- Job: carries a robot joint's motor rotor and turns the reducer's hollow input. Heights count from the reducer's input face.
- Reducer: input Ø70, bore Ø52, six M4 threads on a Ø61 circle.
- Rotor: bore 98, from 1 to 30 mm, bonded on.
- Ball bearing 80 × 100 × 10, from 38 to 48 mm.
- Brake disc: steel hub, bore Ø79 with two flats 76 apart, from 51.5 to 63.5 mm. It must slide 0.3 mm when warm.
- Motor's code ring: bore 75, 6 mm high, seated at 75.2 mm.
- A tube of Ø46, which turns slowly with the joint's output, runs through the middle. At 75.2 mm it carries a ring of Ø64, which must stay clear.
- Loads: 9.4 N m from the motor, 12 N m from the brake, up to 3,200 rpm.
- Dry, closed housing; 800 a year.

Everything sits on one axis, so I turn all seats from one piece. The Ø64 ring inside sets the bore: Ø71 leaves 3.5 mm round it. The brake's flats then leave only 2.45 mm of wall, which is why I choose 7075-T6.

The diameters fall from the rotor seat (Ø97.96) through the bearing journal (Ø80.02) to the ring seat (Ø74.96), so each part goes on from the same end. The journal is a light press fit.

I mill the flats 75.9 apart, 0.1 under the disc's, so the steel hub still slides when the aluminium grows. They start at 50.5 mm, 1 mm before the hub, which gives the disc room to float.

A 5 mm web takes the six screws; 12 N m puts 12 / 0.0305 / 6 = 66 N on each. Under the rotor I open the bore to Ø90 over 19 mm. That leaves 4 mm of wall and takes out 0.13 kg of spinning metal.

CAD program (build123d, mm):

```python
"""Large rotor shaft."""

import math
from build123d import *

SPLIT_GAP = 1  # running gap between two housings
JOINT_SIZES = dict(
    name=("Large", "Elbow", "Wrist"),
    # Housing
    radius=(106, 90, 57),
    bulge=(26, 28, 18),  # the side away from the branch is drawn out by this much
    front=(108, 101, 82),  # branch axis to the output end
    step=(75, 62, 58),  # branch axis to the end of the bulge
    rear=(149, 129, 95),  # branch axis to the cap's face
    branch=(122, 118, 69),  # joint axis to the branch's end
    branch_radius=(104, 86, 55),
    rounding=(14, 13, 7),  # of the cap's rim and the bulge's end
    blend=(3, 4, 3),  # between branch and barrel
    wall=(5, 4.5, 4),
    mouth=(101, 84, 55),  # height of the oblique opening on the axis
    bulkhead=(14, 12, 9),  # takes the reducer's screws
    # Cap
    cap_wall=(4.5, 4, 4),
    facet=(70, 58, 38),  # the face slopes away from here on
    first_groove=(-12, -10, -6),
    groove_pitch=(12, 10, 6.5),
    groove_width=(6, 5, 3),
    groove_depth=(13, 11, 6),
    cap_screw=((4, 20), (4, 20), (3, 16)),
    cap_screw_inset=(8.5, 8, 6),
    boss_radius=(7, 7, 5),
    boss_depth=(16, 16, 13),  # its tapped hole is blind
    spacer=(8, 8, 6),  # washers in the gasket, on which the cap's screws draw up
    spigot_radius=(95, 78, 49.5),
    spigot_wall=(8, 8, 7),
    play=(0.08, 0.08, 0.06),  # of a spigot or a motor case in its bore, taken off the shaft
    band_width=(15, 14, 11),
    band_thickness=(1.5, 1.5, 1),
    split_screw=((5, 16), (5, 16), (4, 12)),
    split_screws=(24, 16, 8),
    split_row=(8, 7, 5.5),  # from the split to its screws
    dowel=((6, 16), (5, 16), (4, 12)),
    # Output hub, its lip seal, and the cable tube with the bearing at its free end
    hub_floor=(8, 7, 6),  # above the split
    hub_drop=(5, 3, 0),  # the floor goes on below the split
    seal=((190, 200, 5), (162, 172, 5), (97, 105, 4)),
    tube=((46, 2), (36, 2), (19, 1.5)),
    tube_bearing=((45, 55, 6), (35, 44, 5), (18, 24, 4)),
    nut_diameter=(50, 39, 21),
    nut_pitch=(0.75, 0.75, 0.5),
    # Hollow strain wave units 45, 40 and 20
    gear_flange=((195, 16), (170, 14), (95, 8)),
    gear_circle=(180, 158, 84),
    gear_screws=(18, 12, 12),
    gear_screw=((6, 35), (6, 30), (3, 20)),
    gear_body=((160, 44), (140, 40), (74, 25.5)),  # diameter, depth behind the flange
    gear_output=((134, 32), (118, 30), (62, 19)),  # diameter, height in front of the seat
    output_circle=(100, 88, 46),
    output_screw=((8, 25), (6, 20), (4, 12)),
    gear_input=((70, 8), (64, 8), (34, 6)),  # diameter, length behind the body
    gear_shaft=((62, 52), (55, 46), (26, 21)),  # outside, bore
    input_circle=(61, 55, 27.5),
    input_screw=((4, 10), (4, 10), (3, 8)),
    # Frameless motors; the wrist's is ordered 2 wider in the bore, to pass the bearing's seat
    stator=((150, 116, 25), (115, 87, 25), (70, 52, 18)),  # outside, bore, stack
    winding=((7.5, 3), (6.5, 2.8), (5, 2)),  # height of the end turns, bare rim round them
    slots=(36, 24, 18),
    poles=(42, 28, 20),
    rotor_bore=(98, 72, 42),
    # Motor case, rotor shaft and its rear bearing
    case_pilot=(168, 146, 79),
    case_diameter=(157, 121, 76),
    case_flange=(5, 4, 4),
    lead_slot=((22, 58), (22, 46), (15, 27.5)),  # width and inner radius: it passes the motor's lugs or plug, and the leads lie in it
    shaft_bore=(71, 63, 34),
    shaft_web=(5, 5, 4),
    bearing=((80, 100, 10), (70, 85, 7), (40, 50, 6)),
    balls=((5, 33), (3.5, 40), (2.5, 32)),
    brake_seat=((79, 76), (69, 67), (39.5, 37.6)),  # diameter, across the flats
    ring_seat=(75, 66, 37),
    # Brake, encoder and driver
    brake=((140, 24), (112, 20), (70, 16)),
    brake_circle=(128, 102, 62),
    brake_screw=((5, 35), (4, 30), (3, 25)),
    motor_ring=(88, 80, 48),
    output_ring=(64, 54, 32),
    post_circle=(100, 100, 60),
    board=((140, 112, 36), (140, 112, 36), (90, 70, 20)),  # diameter, across the flats, cable hole
    grommet=(30, 30, 16),  # its bore
    # Heat block, bedded on the motor case in thermal compound
    block_thickness=(20, 16, 12),
    block_hollow=(3, 2.5, 1.5),  # depth of the seat for the motor case
    block_width=(44, 36, 20),
    block_foot=((76, 22), (64, 22), (42, 14)),
    block_fillet=(5.5, 5.5, 3.5),
    block_span=(63, 55, 33),  # between its screws
    block_screw=((4, 30), (4, 30), (3, 20)),
    # Cables: diameters of the harness that comes to the joint and of the cores, and its distance from the axis
    harness=(9, 8, 6),
    drive_core=(2.6, 2.1, 1.6),  # 2.5, 1.5 and 0.75 mm2
    phase_core=(4, 4, 2.1),  # 6, 6 and 1.5 mm2
    lane=(5.5, 5, 4.5),
    tie_height=(38, 34, 27),  # of the harness over the driver: its cores rise from the plug's top and bend once, into the tie
)
MOUTH_ANGLE = 8
GROOVES = 7
GASKET = 1
LAND_PLAY = 1
PAD_FITTED = 3.5
FIT = 0.04  # play of a pilot or a bonded seat, on the diameter
BEARING_FIT = 0.02  # m5, on a journal
HUB_PILOT = 2
INPUT_PILOT = 3
INPUT_SCREWS, OUTPUT_SCREWS = 6, 12
BRAKE_PILOT = 1.5
BRAKE_PLAY = 0.1  # taken off the rotor shaft, so that the brake disc's steel hub slides on it when warm too
SPRING_ROOM, SPRING_LIP = 1.5, 2.5  # behind the rotor's bearing
SHAFT_RELIEF = (45, 7, 26)  # radius and heights of the hollow under the large rotor
RING_HEIGHT, RING_LIFT = 6, 0.7  # code rings, and their height above the brake
LOWER_POST, UPPER_POST = (8, 6), (10, 8)  # height and stud
CARRIER = 2.5
CARRIER_FLOAT = 0.5
BOARD_THICKNESS = 1.6
BOARD_HOLE = 3.2
PLUGS = {"Power plug": (12.2, 12, 24, 2, 2, 5.7), "Signal plug": (9.6, 7.4, 17.5, 2, 2, 3), "Wrist plug": (15.6, 7.4, 17.5, 2, 4, 3),
         "Wrist motor plug": (12.6, 5.4, 18, 1, 3, 3.5), "Tool lead plug": (9.6, 7.4, 17.5, 2, 2, 3), "Brake plug": (6, 4.5, 9, 1, 2, 2),
         "Encoder plug": (12, 3.5, 8, 1, 7, 1.5), "Thermistor plug": (4.5, 3.5, 8, 1, 2, 1.5)}
PIN_HOLES = {"Power plug": 1.8, "Wrist motor plug": 1.9}
POWER_PEG = (-5.6, -5.3)
TERMINAL_Y = 57
TERMINAL_PITCH = 18
TERMINAL_PINS, TERMINAL_PIN_HOLE = 8.87, 1.85  # side of the square of its nine pins
LARGE_SOCKETS = dict(
    shaft=("Power plug", 0, -52, 90), shaft_signal=("Signal plug", 13, -52, 90),
    branch=("Power plug", 34, -11, 0), branch_signal=("Signal plug", 33, -24, 0),
    brake=("Brake plug", -46, -16, 270), encoder=("Encoder plug", -44, 14, 90), thermistor=("Thermistor plug", -47, 41, 110))
ELBOW_SOCKETS = {name: socket for name, socket in LARGE_SOCKETS.items() if name != "shaft_signal"} | dict(shaft=("Wrist plug", 0, -47, 90))
WRIST_SOCKETS = dict(
    shaft=("Wrist plug", 0, -34, 90), branch=("Wrist plug", 17, -8, 0), motor=("Wrist motor plug", 0, 37, 270),
    brake=("Brake plug", -28, -9, 270), encoder=("Encoder plug", -27, 3, 90), thermistor=("Thermistor plug", -21.5, 31.5, 135))
TOOL_SOCKETS = WRIST_SOCKETS | dict(shaft=("Tool lead plug", *WRIST_SOCKETS["shaft"][1:]))
LARGE_TIES = dict(shaft=("Large", 0, -35.5, 90), branch=("Large", 48.5, -11, 0))
ELBOW_TIES = dict(shaft=("Wrist", *LARGE_TIES["shaft"][1:]), branch=("Elbow", *LARGE_TIES["branch"][1:]))
WRIST_TIES = dict(shaft=("Wrist", 0, -24, 90), branch=("Wrist", 25.5, -8, 0))
DRIVERS = {"Large driver": (LARGE_SOCKETS, LARGE_TIES), "Elbow driver": (ELBOW_SOCKETS, ELBOW_TIES),
           "Wrist driver": (WRIST_SOCKETS, WRIST_TIES), "Tool driver": (TOOL_SOCKETS, WRIST_TIES)}
METRIC = {3: (5.5, 3, 2.5, 0.5, 3.4), 4: (7, 4, 3, 0.7, 4.5), 5: (8.5, 5, 4, 0.8, 5.5), 6: (10, 6, 5, 1, 6.6),
          8: (13, 8, 6, 1.25, 9), 12: (18, 12, 10, 1.75, 13.5)}
UP = (Align.CENTER, Align.CENTER, Align.MIN)


def tan(degrees):
    return math.tan(math.radians(degrees))


def polar(radius, degrees):
    return radius * math.cos(math.radians(degrees)), radius * math.sin(math.radians(degrees))


def circle_of(diameter, count, start=0):
    """Points spaced evenly round a bolt circle."""
    return [polar(diameter / 2, start + 360 * k / count) for k in range(count)]


def clearance(d):
    return METRIC[d][4]


def pins(plug):
    """Where a plug's pins lie about its middle; its rows follow each other along x."""
    rows, columns, spacing = PLUGS[plug][3:]
    return [((row - (rows - 1) / 2) * spacing, (column - (columns - 1) / 2) * spacing) for column in range(columns) for row in range(rows)]


class Joint:
    """One column of JOINT_SIZES, and the heights along the joint's axis that follow from it."""

    def __init__(self, column, driver):
        vars(self).update({key: row[column] for key, row in JOINT_SIZES.items()}, driver=driver)
        self.sockets, self.tie_sizes = DRIVERS[driver]
        self.split_z = -self.front - SPLIT_GAP
        self.gear_z = self.split_z + self.hub_floor + self.gear_output[1]
        self.seat_z = self.gear_z + self.case_flange
        self.floor_z = self.seat_z + self.bulkhead
        self.input_z = self.gear_z + self.gear_body[1] + self.gear_input[1]
        self.stack_z = self.input_z + 3
        self.bearing_z = self.stack_z + self.stator[2] + self.winding[0] + 2.5
        self.case_z = self.bearing_z + self.bearing[2] + SPRING_ROOM + SPRING_LIP
        self.brake_z = self.case_z - BRAKE_PILOT
        self.flats_z = self.brake_z  # the rotor shaft's flats run on under the brake disc's hub, so the disc floats
        self.across_flats = self.brake_seat[1] - BRAKE_PLAY
        self.post_z = self.brake_z + self.brake[1]
        self.ring_z = self.post_z + RING_LIFT
        self.reader_z = self.post_z + LOWER_POST[0]
        self.carrier_z = self.reader_z + BOARD_THICKNESS
        self.tube_bearing_z = self.carrier_z + CARRIER_FLOAT
        self.nut_z = self.tube_bearing_z + self.tube_bearing[2]
        self.board_z = self.carrier_z + CARRIER + UPPER_POST[0]
        self.parts_z = self.board_z + BOARD_THICKNESS
        self.slab_z = self.rear - self.groove_depth - self.cap_wall  # under the cap's grooves
        self.sink_height = self.slab_z - PAD_FITTED - self.parts_z
        self.shelf_z = self.case_z - self.block_foot[1]
        self.lead_z = self.stack_z + self.stator[2] + self.winding[0]
        self.block_x = self.block_hollow - self.case_diameter / 2  # the heat block's inner face
        self.block_height = self.rear - self.cap_wall - PAD_FITTED - self.shelf_z
        self.ball_circle = (self.bearing[0] + self.bearing[1]) / 2
        self.skirt_radius = self.seal[1] / 2 - 0.5
        self.seal_z = self.split_z + self.hub_floor + HUB_PILOT - 1  # the shoulder that the seal is pressed against
        self.reader_radius = self.post_circle / 2 + 4
        self.band_radius = self.branch_radius - self.band_thickness
        self.socket_depth = self.band_width + 0.5
        self.slot_depth = self.split_row + self.dowel[0] / 2 + 0.5
        self.cap_thread = 2 * self.cap_screw[0] + 1.5
        self.land_radius = self.radius - self.wall - LAND_PLAY
        self.mouth_plane = Plane((0, 0, self.mouth), (1, 0, tan(MOUTH_ANGLE)), (-tan(MOUTH_ANGLE), 0, 1))
        self.rim_plane = self.mouth_plane.offset(GASKET)
        self.branch_plane = Plane((self.branch, 0, 0), (0, 0, 1), (1, 0, 0))
        self.neck_plane = Plane((0, 0, -self.front), (1, 0, 0), (0, 0, -1))
        x, y = polar(self.radius - self.cap_screw_inset, 45)
        self.cap_holes = [(x, y), (-x - self.bulge, y), (-x - self.bulge, -y), (x, -y)]
        self.gear_holes = circle_of(self.gear_circle, self.gear_screws)
        self.output_holes = circle_of(self.output_circle, OUTPUT_SCREWS)
        self.output_thread = self.output_screw[1] - self.hub_floor - self.hub_drop + 2
        self.input_holes = circle_of(self.input_circle, INPUT_SCREWS)
        self.brake_holes = circle_of(self.brake_circle, 4)
        self.post_holes = circle_of(self.post_circle, 4, 45)
        self.block_holes = [(self.block_x - self.block_thickness / 2, side * self.block_span / 2) for side in (1, -1)]
        self.ties = {name: Pos(x, y) * Rot(0, 0, angle) for name, (_, x, y, angle) in self.tie_sizes.items()}
        self.terminals = [] if "motor" in self.sockets else [(k * TERMINAL_PITCH, TERMINAL_Y) for k in (-1, 0, 1)]
        self.groove_places = [self.first_groove + k * self.groove_pitch for k in range(GROOVES)]

    def mouth_z(self, x):
        return self.mouth + x * tan(MOUTH_ANGLE)

    def cap_seat_z(self, x):
        """Height of the face under a cap screw's head."""
        return self.mouth_z(x) + self.cap_screw[1] - 2 * self.cap_screw[0]

    def on_mouth(self, x, y):
        """Where a line parallel to the axis meets the oblique plane, in that plane."""
        return x * math.hypot(1, tan(MOUTH_ANGLE)), y

    def radial(self, degrees, radius):
        """A place on a split's ring of screws, looking outward."""
        return Rot(0, 0, degrees) * Pos(radius, 0, -self.split_row) * Rot(0, 90, 0)

    def split_holes(self, radius):
        return [self.radial((k + 0.5) * 360 / self.split_screws, radius) for k in range(self.split_screws)]

    def dowel_hole(self, radius):
        return self.radial(90, radius)


LARGE = Joint(0, "Large driver")


def half_section(*corners):
    """Half section of a turned piece from corners (radius, z); a third number is a chamfer or, if negative, a radius."""
    with BuildSketch(Plane.XZ) as sketch:
        Polygon(*[corner[:2] for corner in corners], align=None)
        for radius, z, size in (corner for corner in corners if len(corner) == 3):
            vertex = sketch.vertices().sort_by_distance((radius, z, 0))[0]
            if size > 0:
                chamfer(vertex, size)
            else:
                fillet(vertex, -size)
    return sketch.sketch


def rotor_shaft_section(j):
    """From the reducer's input end at z = 0: seats for rotor, bearing, brake disc and code ring."""
    seat, journal, brake, end = j.rotor_bore / 2 - FIT / 2, (j.bearing[0] + BEARING_FIT) / 2, (j.brake_seat[0] - BRAKE_PLAY) / 2, (j.ring_seat - FIT) / 2
    bearing, pilot, collar = j.bearing_z - j.input_z, j.gear_input[0] / 2 + FIT / 2, j.rotor_bore / 2 + 2
    ring_z, bore = j.ring_z - j.input_z, j.shaft_bore / 2
    rotor_end, shoulder = j.stator[2] + 5, j.bearing[0] / 2 + 2.5
    neck = [(seat, rotor_end, 0.5), (shoulder, rotor_end), (shoulder, bearing, 0.3)] if seat - journal > 4 else [(seat, bearing, 0.3)]
    return half_section(
        (pilot, -INPUT_PILOT, 0.4), (collar, -INPUT_PILOT, 0.5), (collar, 1), (seat, 1), *neck, (journal, bearing),
        (journal, bearing + j.bearing[2] + 0.5), (brake, bearing + j.bearing[2] + 1.5), (brake, ring_z, 0.3), (end, ring_z),
        (end, ring_z + RING_HEIGHT - 0.5, 0.4), (bore, ring_z + RING_HEIGHT - 0.5, 0.3), (bore, j.shaft_web),
        (j.gear_shaft[1] / 2, j.shaft_web), (j.gear_shaft[1] / 2, 0), (pilot, 0))


def driver(j):
    with BuildPart() as part:
        with BuildSketch():
            Circle(j.board[0] / 2)
            Rectangle(j.board[1], j.board[0] + 1, mode=Mode.INTERSECT)
            Circle(j.board[2] / 2, mode=Mode.SUBTRACT)
            with Locations(*j.post_holes, *j.ties.values()):
                Circle(BOARD_HOLE / 2, mode=Mode.SUBTRACT)
            for plug, x, y, angle in j.sockets.values():
                if plug in PIN_HOLES:
                    with Locations(Pos(x, y) * Rot(0, 0, angle)):
                        with Locations(*pins(plug), *[POWER_PEG] * (plug == "Power plug")):
                            Circle(PIN_HOLES[plug] / 2, mode=Mode.SUBTRACT)
            for terminal in j.terminals:
                with Locations(terminal):
                    with GridLocations(TERMINAL_PINS / 2, TERMINAL_PINS / 2, 3, 3):
                        Circle(TERMINAL_PIN_HOLE / 2, mode=Mode.SUBTRACT)
        extrude(amount=BOARD_THICKNESS)
    return part.part


j = LARGE

with BuildPart() as part:
    revolve(rotor_shaft_section(j), Axis.Z)
    if j is LARGE:
        radius, low, high = SHAFT_RELIEF
        with Locations((0, 0, low)):
            Cylinder(radius, high - low, align=UP, mode=Mode.SUBTRACT)
    with Locations(*j.input_holes):
        Cylinder(clearance(j.input_screw[0]) / 2, j.shaft_web, align=UP, mode=Mode.SUBTRACT)
    with Locations(*[(0, side * (j.across_flats + 5) / 2, j.flats_z - j.input_z) for side in (1, -1)]):  # flats for the brake disc
        Box(j.brake_seat[0], 5, j.ring_z - j.flats_z + 1, align=UP, mode=Mode.SUBTRACT)

result = part.part
```
